This cover closes the gap between a drone motor's lower guard and its spinning bell, keeping stalks out while cooling air rises through the middle. With the motor's axis as centre and heights from the arm's axis, the guard's rim has a radius of 88 mm at 25 mm, and the 150 mm bell turns from 47 mm up. The motor plate between them spans heights 30 to 38 mm, with a radius of 72 mm, flats at y = ±62 mm and a 72 mm wide tail toward the arm; M3 threads enter its flats at x = -30 mm, height 34 mm. A lamp cover 84 mm wide adjoins at x = -79 mm, on the arm's side; its moulding gate, 6 mm wide, lies on that face at heights 39.5 to 41.3 mm, and its stub needs room. It sees sun, chemicals and knocks, and 480 are needed a year.

A cone-shaped ring continues the guard's outline, from 88 mm radius at the rim to 78 mm at the top. The top lies at 45 mm, 2 mm below the bell. Its large mouth leaves the motor's air path open, while the inner lip covers the edge of the plate.

At 480 a year I injection mould it in glass-filled nylon with a 2.5 mm wall. The slope of the cone is also its draft. The two M3 screws sit in recesses that are open at the top, so the mould forms them without slides. Their inner walls bear on the plate's flats, and the cross holes are drilled afterwards in a jig, as are three 3 mm vents in the outer side.

Toward the arm the ring is cut away for the plate's tail and the lamp cover. The sprue stands on the top face, where the bell hides its mark.

The part in build123d (millimetres):

```python
"""Guard collar."""

from functools import cache
from math import cos, hypot, radians, sin
from typing import NamedTuple
from build123d import *

Y = Vector(0, 1, 0)
SIDES = (1, -1)
STANDING = (Align.CENTER, Align.CENTER, Align.MIN)
PITCH = {3: 0.5, 4: 0.7, 5: 0.8, 6: 1.0, 8: 1.25, 10: 1.5}


class Bore(NamedTuple):
    """A hole. kind: "drill", "ream", "flat" (flat floor), "sink" (countersunk), "tap" (through) or "blind" (tapped)."""
    at: tuple
    along: Vector
    d: float
    depth: float
    kind: str = "drill"


def polar(r, count, first=0):
    return [(r * cos(radians(first + k * 360 / count)), r * sin(radians(first + k * 360 / count))) for k in range(count)]


def grid(xs, ys):
    return [(x, y) for x in xs for y in ys]


def both(size):
    return (size, -size)


GUARD_WALL = 2.5
CLAMP_HALF = 36
PLATE_TOP = 38
PLATE_HALF = 62
GUARD_SEAM, GUARD_FLOOR, COLLAR_TOP = 25, -45, 45
GUARD_ROWS = [(70, GUARD_FLOOR), (83, -16), (88, GUARD_SEAM)]
NOSE_ROWS = [(27, GUARD_FLOOR), (40, -22), (42, GUARD_SEAM)]
COLLAR_VENTS = (-18, 0, 18)
COLLAR_VENT_D = 3
COLLAR_R, COLLAR_MOUTH, COLLAR_SCREW, COLLAR_NOTCH = 78, 68, (-30, 34), 8
LAMP_FRONT = -79
LAMP_LINTEL = PLATE_TOP + 1.5
GATE_RELIEF = (20, 2.5)


def drill(bores):
    for b in bores:
        with Locations(Plane(b.at, z_dir=b.along)):
            Cylinder(b.d / 2, b.depth, align=STANDING, mode=Mode.SUBTRACT)
            if b.kind == "blind":
                Cylinder((b.d - PITCH[b.d]) / 2, b.depth + 3 * PITCH[b.d], align=STANDING, mode=Mode.SUBTRACT)
            if b.kind == "sink":
                Cone(sink_d(b) / 2, 0, sink_d(b) / 2, align=STANDING, mode=Mode.SUBTRACT)


def sink_d(bore):
    return round(2.24 * int(bore.d), 2)  # ISO 10642


def block(xs, ys, zs, r=0, mode=Mode.ADD):
    with BuildSketch(Plane.XY.offset(min(zs))) as plan, Locations((sum(xs) / 2, sum(ys) / 2)):
        size = abs(xs[1] - xs[0]), abs(ys[1] - ys[0])
        RectangleRounded(*size, r) if r else Rectangle(*size)
    extrude(plan.sketch, abs(zs[1] - zs[0]), mode=mode)


def outline(points, mode=Mode.ADD):
    area = sum(a[0] * b[1] - b[0] * a[1] for a, b in zip(points, [*points[1:], points[0]]))
    Polygon(*(points if area > 0 else points[::-1]), align=None, mode=mode)


def mirrored(points):
    return [*points, *[(-x, y) for x, y in points[::-1]]]


def round_corners(sketch, points, r):
    fillet([sketch.vertices().sort_by_distance((*p, 0))[0] for p in points], r)


@cache
def collar_body(inset):
    slope = (GUARD_ROWS[-1][0] - COLLAR_R) / (COLLAR_TOP - GUARD_SEAM)
    wall = inset * hypot(1, slope)
    with BuildPart() as p:
        with BuildSketch(Plane.XZ) as section:
            shoulder = (COLLAR_R + inset * slope - wall, COLLAR_TOP - inset)
            outline([(0, GUARD_SEAM), (GUARD_ROWS[-1][0] - wall, GUARD_SEAM), shoulder, (0, shoulder[1])])
            round_corners(section, [shoulder], 5 - inset)
        revolve(axis=Axis.Z)
    return p.part


def collar_notches(wall):
    """The two recesses for the collar's screws, grown by the wall round them."""
    with BuildPart() as p:
        with BuildSketch(Plane.XY.offset(COLLAR_SCREW[1] - COLLAR_NOTCH / 2 - wall)), Locations(*grid(COLLAR_SCREW[:1], both(COLLAR_SEAT + 15))):
            Rectangle(COLLAR_NOTCH + 2 * wall, 30 + 2 * wall)
        extrude(amount=20, taper=-0.6)
    return p.part


COLLAR_SEAT = PLATE_HALF + GUARD_WALL
COLLAR_BORES = [*[Bore((COLLAR_SCREW[0], s * (COLLAR_SEAT + 0.1), COLLAR_SCREW[1]), Y * -s, 3.4, 3) for s in SIDES],
                *[Bore((*polar(COLLAR_R + 6, 1, a)[0], COLLAR_SCREW[1] + 1), Vector(*polar(-1, 1, a)[0], 0), COLLAR_VENT_D, 6) for a in COLLAR_VENTS]]
drilled = True

with BuildPart() as bosses:
    add(collar_notches(GUARD_WALL - 0.1))
    add(collar_body(1), mode=Mode.INTERSECT)
with BuildPart() as p:
    add(collar_body(0))
    add(collar_body(GUARD_WALL), mode=Mode.SUBTRACT)
    with BuildSketch(Plane.XY.offset(GUARD_SEAM)):
        Circle(COLLAR_MOUTH)
        Rectangle(200, 2 * PLATE_HALF - 2, mode=Mode.INTERSECT)
    extrude(amount=30, mode=Mode.SUBTRACT)
    add(bosses.part)
    with BuildSketch(Plane.YZ.offset(LAMP_FRONT + 0.5)):
        outline(mirrored([(NOSE_ROWS[-1][0] + 1, GUARD_SEAM), (NOSE_ROWS[-1][0], COLLAR_TOP)]))
    extrude(amount=-20, mode=Mode.SUBTRACT)
    block((-100, -60), both(CLAMP_HALF + 3), (GUARD_SEAM, PLATE_TOP + 0.5), mode=Mode.SUBTRACT)
    block((-100, -60), both(GATE_RELIEF[0] / 2), (GUARD_SEAM, LAMP_LINTEL + GATE_RELIEF[1]), mode=Mode.SUBTRACT)
    add(collar_notches(0), mode=Mode.SUBTRACT)
    drill(COLLAR_BORES if drilled else [])

result = p.part
```
